- A shelf in a benchtop chiller parts the cooling machinery below from the coolant reservoir and electrics above. x is from the middle, y forward from the rear, z above the bench, in mm.
- It rests on the condenser's frame, top z 281.5, M4 threads (±72, 389).
- Front wall: inner face y 483.25, 4.5 mm holes at x ±70, z 294. Its side lips, inner faces x ±119.75, reach back to y 468.
- Side covers: inner faces x ±122.
- On top, M4 from above: reservoir straps x ±102, y 252 and 378; board bracket x −106, y 115 and 188.
- Below: valve bracket with M4 threads, x −107, y 300 and 316.
- Passing through: the reservoir's cold hose spigots, up to 25 mm, (−19, 315) and (42, 276); grommets, 16 mm (−101, 410), 20 mm (15, 122) and (−15, 195).
- Five M4 earth terminals: (70, 125), and y 176 at x 52, 34, 16, −2.
- The power supply behind reaches y 38.5, and wires drop past it.
- Reservoir: 2.65 litres of coolant, about 28 N.
- Quantity: 2,000 a year.

The shelf carries only about 28 N of coolant, but many parts screw to it or pass through it. It is turret-punched from 1.5 mm galvanised steel and bent, which also gives the earth terminals bare metal to bond to.

- It starts at y 100. The power supply stands across the deck's level, and this leaves 61.5 mm behind it for wires.
- The sides and front turn up as stiffening rims. The front rim rises to z 302 and holds the tapped collars for the front wall's screws.
- Straps and board bracket screw into collars 1.3 mm high that point down, so the top stays flat. With the sheet they give M4 four turns.
- The spigot holes are 32 mm, at least 3.5 mm clear all round, so the cold spigots do not touch the deck and chill it.
- Parts with their own threads get 4.5 mm holes. Five 4 mm holes take self-clinching earth studs.

The part in OpenSCAD (millimetres):

```openscad
// Deck. Shelf for reservoir and electrics

$fn = 96;
eps = 0.01;

LENGTH = 486;
SKIN = 1;
FRAME = 1.5;
// corner relief, stiffening flange, tapped collar (four turns of M4 with the sheet)
RELIEF = 4;
LIP = 16;
COLLAR_H = 1.3;
M4_CLEAR = 4.5;
PANEL_PLAY = 0.25;  // of the side panels over the chassis, for three coats of powder
FRONT_OUT = LENGTH - SKIN - PANEL_PLAY;
FRONT_IN = FRONT_OUT - FRAME;
DECK_Z = 283;
DECK_Y = 100;
DECK_X = 117;
FILL_AT = [-19, 315];
FOAM = 6;
SPIGOTS = [FILL_AT, [42, 276]];
STRAP_Y = [252, 378];
STRAP_FOOT_X = 102;
OVERFLOW_AT = [-101, 410];
OVERFLOW_HOLE = 16;
HOSE_D = 18;
LAP = 8;
TEE_ARM = 15;
TEE_SEAT = TEE_ARM - LAP;
TEE_1 = [-85, 350];
VALVE_L = 70;
VALVE_BODY = 18;
VALVE_X = TEE_1[0] - VALVE_BODY / 2;
VALVE_Y = TEE_1[1] - TEE_SEAT - VALVE_L / 2;
EARTH_AT = [[70, 125], for (i = [0:3]) [52 - 18 * i, 176]];  // a stud each for inlet, supply, compressor, fan and pump
GROMMETS = [[15, 122], [-15, 195]];
GROMMET_HOLE = 20;
THREAD = 4;

function both(x, others) = [for (side = [1, -1], v = others) [side * x, v]];

DECK_SCREWS = both(70, [294]);
SHROUD_SCREWS = both(72, [389]);
VALVE_DECK_SCREWS = [for (side = [-1, 1]) [VALVE_X - 13, VALVE_Y + side * 8]];
BRACKET_FOOT_SCREWS = [[-106, 115], [-106, 188]];
DECK_COLLARS = concat(both(STRAP_FOOT_X, STRAP_Y), BRACKET_FOOT_SCREWS);

under = DECK_Z - FRAME;

// Underside of the deck, z down.
module below_deck() {
    translate([0, 0, under]) mirror([0, 0, 1]) children();
}

// Inner face of the front flange, in x and z, that looks to the rear.
module behind_front() {
    translate([0, FRONT_IN - FRAME, 0]) rotate([90, 0, 0]) children();
}

// Round bosses or holes between two heights.
module rounds(points, d, low, high) {
    for (at = points)
        translate([at[0], at[1], low]) cylinder(d = d, h = high - low);
}

// Tapped collars that stand on a face of chassis sheet.
module collars(points) {
    rounds(points, THREAD + FRAME, -FRAME / 2, COLLAR_H);
}

module threads(points) {
    rounds(points, THREAD, -FRAME - eps, COLLAR_H + eps);
}

function bend(x, r) = [for (i = [0:24])
    [x + r * sin(i * 90 / 24), 2 * FRAME - r * cos(i * 90 / 24)]];

// Section of a sheet that runs along x and is bent up at its end.
module folded(start, end, height) {
    inner = bend(end - 2 * FRAME, FRAME);
    polygon(concat(
        [[start, 0]],
        bend(end - 2 * FRAME, 2 * FRAME),
        [[end, height], [end - FRAME, height]],
        [for (i = [24:-1:0]) inner[i]],
        [[start, FRAME]]
    ));
}

module sheet() {
    // deck and front flange
    translate([RELIEF - DECK_X, 0, under])
        rotate([90, 0, 90])
            linear_extrude(2 * (DECK_X - RELIEF))
                folded(DECK_Y, FRONT_IN, 20 + FRAME / 2);
    // side flanges
    translate([0, FRONT_IN - LIP, under])
        rotate([90, 0, 0])
            linear_extrude(FRONT_IN - LIP - DECK_Y)
                for (side = [0, 1])
                    mirror([side, 0])
                        folded(-1, DECK_X + FRAME / 2, LIP + FRAME / 2);
}

module deck_holes(points, d) {
    below_deck() rounds(points, d, -FRAME - eps, eps);
}

difference() {
    union() {
        sheet();
        below_deck() collars(DECK_COLLARS);
        behind_front() collars(DECK_SCREWS);
    }
    deck_holes(SPIGOTS, HOSE_D + 2 * FOAM + 2);
    deck_holes([OVERFLOW_AT], OVERFLOW_HOLE);
    deck_holes(GROMMETS, GROMMET_HOLE);
    deck_holes(concat(SHROUD_SCREWS, VALVE_DECK_SCREWS), M4_CLEAR);
    deck_holes(EARTH_AT, 4);  // self-clinching studs M4
    below_deck() threads(DECK_COLLARS);
    behind_front() threads(DECK_SCREWS);
}
```
